- Carries a 1.35 kg contactor on the back wall of a control panel, and earths through its mounting screws.
- Datum: centre of the plate, on the panel's surface.
- Panel: four M5 screws, at (±36.85, ±58.65) or at (±31.75, ±62.7) mm.
- Contactor housing: base 76.7 x 94.9 mm, standing 8 mm up. It is held by four 3.5 mm thread-forming screws from beneath at (±27, ±29.5), with heads 6.6 mm across and 2.9 mm high.
- A soft pad, 12 x 24 x 6 mm, lies at the centre under a magnet core whose underside is 10 mm up. It must be squeezed by 1.2 mm and can't be allowed to wander.
- Load: roughly 100 N from the pad, with a blow at each closing.
- Indoor panel air, -40 to 65 °C, some damp.
- Room: 100 x 150 mm. 50,000 a year.

The housing screws enter from beneath, so their heads need room above the panel. I raise the middle of one sheet to 8 mm and leave the ends flat on the panel. Under the 1.52 mm deck there is 6.5 mm, and the heads take 2.9.

Galvanised steel in a progressive die suits 50,000 a year and needs no later coating. The steps slope at 65° with a 2 mm inside radius, more than the thickness. The housing's end walls overhang the upper bends; its screw columns stand on the flat.

The deck is 76.8 mm wide, like the housing, and the end flanges widen to 89 mm to reach the screws. One oblique slot, 6.4 mm wide, joins the two hole positions at each corner. It leaves 1.6 mm to the plate's end. Each end also has an open notch in the middle.

The pad needs its floor at 10 - 4.8 = 5.2 mm, so I emboss a pocket 2.8 mm deep. Its 45° sides centre the pad.

The model, in FreeCAD:

```python
"""Mounting plate."""

import FreeCAD as App
import Part
from FreeCAD import Vector
from math import dist, radians, tan

BASE = 8
PLAY = 0.2
CLEAR_D = 3.9
PLATE_T, PLATE_R, PLATE_W, PLATE_L, NECK_W = 1.52, 2, 89, 135, 76.8
JOGGLE_Y, JOGGLE_ANGLE = 50.3, 65
SLOT_W, SLOT_OUTER, SLOT_INNER, NOTCH_Y = 6.4, (73.7 / 2, 117.3 / 2), (63.5 / 2, 62.7), 54.2
PLATE_SCREW = (27, 29.5)
CORE_Z = 10
PAD_T, PAD_W, PAD_L, PAD_SQUEEZE = 6, 12, 24, 1.2
POCKET_W, POCKET_L, POCKET_R, POCKET_H = PAD_W + PLAY, PAD_L + PLAY, 2, BASE + PAD_T - PAD_SQUEEZE - CORE_Z


def four(x, y):
    return [(sx * x, sy * y) for sy in (-1, 1) for sx in (-1, 1)]


def mirror_x(corners):
    """The right half of an outline, closed by its mirror image."""
    return corners + [(-x, y) for x, y in corners[::-1]]


def mirror_y(corners):
    return corners + [(x, -y) for x, y in corners[::-1]]


def prism(points, direction):
    return Part.Face(Part.makePolygon(points + points[:1])).extrude(direction)


def plate_quarter():
    """A quarter of the plate's outline, as corners (x, y, radius)."""
    shoulder, end = JOGGLE_Y + 1, PLATE_L / 2
    return [(NECK_W / 2, shoulder, 0.8), (PLATE_W / 2, shoulder, 4.5), (PLATE_W / 2, end, 4.5),
            (SLOT_W / 2, end, 2.5), (SLOT_W / 2, NOTCH_Y, SLOT_W / 2 - 0.1)]


def slot(outer, inner):
    along = (inner - outer).normalize() * (SLOT_W / 2)
    side = Vector(-along.y, along.x, 0)
    outline = [
        Part.Arc(outer + side, outer - along, outer - side),
        Part.LineSegment(outer - side, inner - side),
        Part.Arc(inner - side, inner + along, inner + side),
        Part.LineSegment(inner + side, outer + side),
    ]
    return Part.Face(Part.Wire([curve.toShape() for curve in outline])).extrude(Vector(0, 0, BASE))


def pocket(z):
    """The pocket's drafted block, narrowing downwards from z."""
    width, length, bottom = POCKET_W + 2 * POCKET_H, POCKET_L + 2 * POCKET_H, z - POCKET_H
    # A straight rim reaches half a sheet thickness above z
    block = Part.makeBox(width, length, POCKET_H + PLATE_T / 2, Vector(-width / 2, -length / 2, bottom))
    block = block.makeFillet(POCKET_R + POCKET_H, [e for e in block.Edges if e.BoundBox.ZLength > 1])
    return block.makeChamfer(POCKET_H, [e for e in block.Edges if e.CenterOfMass.z < bottom + 0.01])


JOGGLE_FOOT = JOGGLE_Y - (PLATE_R + PLATE_T / 2) * tan(radians(JOGGLE_ANGLE / 2))
JOGGLE_HEAD = JOGGLE_FOOT - (BASE - PLATE_T) / tan(radians(JOGGLE_ANGLE))

# Bent sheet: sharp section first, then the inside and outside bend radii
shift = PLATE_T / 2 * tan(radians(JOGGLE_ANGLE / 2))
sheet_end = PLATE_L / 2 + 1
upper = [(sheet_end, PLATE_T), (JOGGLE_FOOT + shift, PLATE_T), (JOGGLE_HEAD + shift, BASE)]
lower = [(sheet_end, 0), (JOGGLE_FOOT - shift, 0), (JOGGLE_HEAD - shift, BASE - PLATE_T)]
section = mirror_x(upper) + mirror_x(lower)[::-1]
sheet = prism([Vector(-PLATE_W, y, z) for y, z in section], Vector(2 * PLATE_W, 0, 0))


def bend_edges(shape):
    """The edges along X at the joggles."""
    return [e for e in shape.Edges
            if abs(e.CenterOfMass.x) < 0.01 and abs(e.CenterOfMass.y) < JOGGLE_Y + 5]


sheet = sheet.makeFillet(PLATE_R, [e for e in bend_edges(sheet) if 0.1 < e.CenterOfMass.z < BASE - 0.1])
sheet = sheet.makeFillet(
    PLATE_R + PLATE_T,
    [e for e in bend_edges(sheet) if not 0.01 < e.CenterOfMass.z < BASE - 0.01],
)

# The far flange repeats the near one
corners = mirror_y(mirror_x([(x, y) for x, y, radius in plate_quarter()]))
outline = prism([Vector(x, y, 0) for x, y in corners], Vector(0, 0, BASE))
for x, y, radius in plate_quarter():
    outline = outline.makeFillet(
        radius,
        [e for e in outline.Edges
         if dist((abs(e.CenterOfMass.x), abs(e.CenterOfMass.y)), (x, y)) < 0.001],
    )

plate = sheet.common(outline)
for outer, inner in zip(four(*SLOT_OUTER), four(*SLOT_INNER)):
    plate = plate.cut(slot(Vector(*outer, 0), Vector(*inner, 0)))
for x, y in four(*PLATE_SCREW):
    plate = plate.cut(Part.makeCylinder(CLEAR_D / 2, BASE, Vector(x, y, 0)))

# Embossed pocket, whose slopes centre the pad
plate = plate.fuse(pocket(BASE - PLATE_T)).cut(pocket(BASE))

result = plate.removeSplitter()
Part.show(result)
```
